- Carries the motor, rear bearing, brake and reducer that roll a robot's forearm, and bolts them to the elbow. Levels are from the elbow's end face, positive toward the forearm.
- Elbow: 108 mm bore; eight M6 threads and a 6 mm locating pin on an 82 mm radius.
- Reducer: seats at +14, with a 100 mm pilot 3 mm high; eight M5 screws and a 6 mm pin on a 66 mm radius.
- Stator: 85 mm outside, from −31 to +9. The rotor runs 0.5 mm inside it. Its leads leave rearward.
- Ball bearing 35 x 47 x 7, from −44 to −37, held both ways by a ring with three M3 screws on a 29 mm radius.
- Brake: seats at −49, on a 50 mm spigot and three M4 screws on a 34 mm radius.
- Loads: 250 N m of torque, 300 N m of bending.
- 30 a year.

With 0.5 mm between rotor and stator, everything round the axis must be true. So the reducer's pilot, the stator's bore and the bearing's seat all open to the front and can be bored in one clamping. The barrel and the brake's spigot seat are cut from behind.

The body is turned from 6061, which carries the stator's heat away. A flange of 180 x 14 mm meets the elbow. Eight M6 screws at about 9 kN hold 8 x 9 x 0.15 x 82 = 890 N m by friction, against 250. Behind it, a barrel of 107.88 mm drops into the elbow's bore.

The bearing's seat is 0.2 mm shallower than the bearing, so the retaining ring clamps the bearing and not the housing. A 9 mm hole leads the stator's wires out to the rear.

The reducer's pin is pressed into a blind hole, so it can't drift through. The flange is drilled in a jig, and the back on the mill.

CAD program (OpenSCAD, mm):

```openscad
// Roll housing. z points toward the forearm, and the elbow's end face, the brief's zero, is z = 135.

$fn = 96;
eps = 0.01;

SNUG = 0.01;  // a bearing's pressed ring is this tight: k5 on a shaft, M7 in a housing

function polar(radius, angles) = [for (a = angles) radius * [cos(a), sin(a)]];

// A bolt circle that straddles both centre lines.
function circle_of(radius, count) = polar(radius, [for (k = [0 : count - 1]) (k + 0.5) * 360 / count]);

function housing_bore(bearing) = bearing[1] - SNUG;

NECK = 135;
ROLL_BARREL = 108;
ROLL_FLANGE = 180;
ROLL_FLANGE_TOP = NECK + 14;
ROLL_CIRCLE = circle_of(82, 8);
ROLL_DOWEL = [6, 14];
ROLL_PILOT = 100;
ROLL_BACK = 86;
ROLL_WALL_TOP = 98;
ROLL_STATOR = [85, 52, 104, 144];  // stator: outside, bore, from, to
ROLL_BEARING = [35, 47, 7];
ROLL_BRAKE = [76, 60, 50];
SPIGOT = 2;
ROLL_SEAT = ROLL_WALL_TOP - ROLL_BEARING[2];
ROLL_HOUSING_PROFILE = [  // the bearing stands 0.2 proud, so that its retainer clamps it
    [20, ROLL_BACK + SPIGOT],
    [ROLL_BRAKE[2] / 2, ROLL_BACK + SPIGOT],
    [ROLL_BRAKE[2] / 2, ROLL_BACK, 0.3],
    [ROLL_BARREL / 2 - 0.06, ROLL_BACK, 1],
    [ROLL_BARREL / 2 - 0.06, NECK],
    [ROLL_FLANGE / 2, NECK, 0.5],
    [ROLL_FLANGE / 2, ROLL_FLANGE_TOP, 0.5],
    [ROLL_PILOT / 2, ROLL_FLANGE_TOP, 0.5],
    [ROLL_PILOT / 2, ROLL_FLANGE_TOP - 3.5],
    [ROLL_STATOR[0] / 2, ROLL_FLANGE_TOP - 3.5, 0.5],
    [ROLL_STATOR[0] / 2, ROLL_STATOR[2]],
    [40, ROLL_STATOR[2]],
    [40, ROLL_WALL_TOP - 0.2],
    [housing_bore(ROLL_BEARING) / 2, ROLL_WALL_TOP - 0.2, 0.5],
    [housing_bore(ROLL_BEARING) / 2, ROLL_SEAT],
    [20, ROLL_SEAT],
];

function xy(point) = [point[0], point[1]];

// The corners of a half section; a third number breaks that corner.
function chamfered(points) = let (n = len(points)) [
    for (i = [0 : n - 1])
        let (point = points[i], before = points[(i + n - 1) % n], after = points[(i + 1) % n])
        each len(point) > 2
            ? [for (other = [before, after])
                let (side = xy(other) - xy(point))
                xy(point) + side * point[2] / norm(side)]
            : [point]
];

// Holes along z, between two levels.
module drill(points, d, from, to) {
    for (point = points)
        translate([point[0], point[1], from])
            cylinder(d = d, h = to - from);
}

// Holes through the flange.
module drill_flange(points, d) {
    drill(points, d, NECK - eps, ROLL_FLANGE_TOP + eps);
}

// Holes through the wall behind the motor.
module drill_wall(points, d) {
    drill(points, d, ROLL_BACK - eps, ROLL_WALL_TOP);
}

difference() {
    rotate_extrude($fn = 360)
        polygon(chamfered(ROLL_HOUSING_PROFILE));

    // flange screws, M6 clearance
    drill_flange(ROLL_CIRCLE, 6.6);

    // elbow dowel, reamed through
    drill_flange([[82, 0]], ROLL_DOWEL[0]);

    // case dowel, reamed blind; under it the core hole goes 1 mm further
    drill([[66, 0]], ROLL_DOWEL[0], ROLL_FLANGE_TOP - ROLL_DOWEL[1] / 2, ROLL_FLANGE_TOP + eps);
    drill([[66, 0]], ROLL_DOWEL[0] - 0.2, ROLL_FLANGE_TOP - ROLL_DOWEL[1] / 2 - 1, ROLL_FLANGE_TOP + eps);

    // case taps, M5
    drill_flange(circle_of(66, 8), 5);

    // brake taps, M4
    drill_wall(polar(34, [0, 120, 240]), 4);

    // bearing retainer taps, M3
    drill_wall(polar(29, [60, 180, 300]), 3);

    // lead hole, up to the stator's seat
    drill(polar(43, [180]), 9, ROLL_BACK - eps, ROLL_STATOR[2] + eps);
}
```
